A robot's face needs a dark, glossy window that its camera can see through but people can't. The head is a ball of 93.5 mm radius, centred on a level axis through the ears. In front, the ball's shell ends 30° below the level of that axis, and the window is fixed to its outside there. From 30° above level a helmet takes over, with an inner radius of 97 mm, and the window must reach under it. Round bosses of 43 mm radius stand on the axis at both ears. The camera's lens ends 80 mm ahead of the centre and looks level. The window goes on from the front before the helmet; it meets only knocks and cleaning cloths, and ten are made a year.

The window has to follow a ball and wrap round to both ears, so flat or singly curved sheet won't do, and forming it would need a mould. I print it in smoked resin and polish both faces, because layer lines would blur the camera's picture.

It is a band of a sphere, 93.6 mm inside and 96.5 mm outside, so 2.9 mm thick. The inner radius leaves 0.1 mm for glue on the head's ball.

The band runs from 34° below level to 35° above. Both edges run in toward the ear axis, so their overlaps are widest in the middle of the face. At the chin, 4° of overlap gives a glue strip about 6.5 mm wide there, which narrows to 3 mm at the ears. At the brow, 5° tucks about 8 mm under the helmet in the middle and just under 4 mm at the ears, with 0.5 mm of play, so that edge needs neither glue nor fine trimming. The ear cut-outs have a 43.3 mm radius, for an even 0.3 mm gap. The whole band lies ahead of the ear axis, so it slips on from the front without being sprung open.

The model, in OpenSCAD:

```openscad
// Visor.

$fn = 360;

HEAD_R = 93.5;
VISOR_R = 96.5;
EAR_R = 43;
BROW = 30;
CHIN = -34;

// The shell's section, from the ear holes outwards.
module section() {
    difference() {
        circle(VISOR_R);
        circle(HEAD_R + 0.1);
        translate([-130, -130])
            square([130 + EAR_R + 0.3, 260]);
    }
}

// What lies between two elevations about the ear axis.
module sector(a0, a1) {
    rotate([90, 0, 0])
        rotate([0, 0, a0])
            rotate_extrude(angle = a1 - a0)
                children();
}

sector(CHIN, BROW + 5)
    section();
```
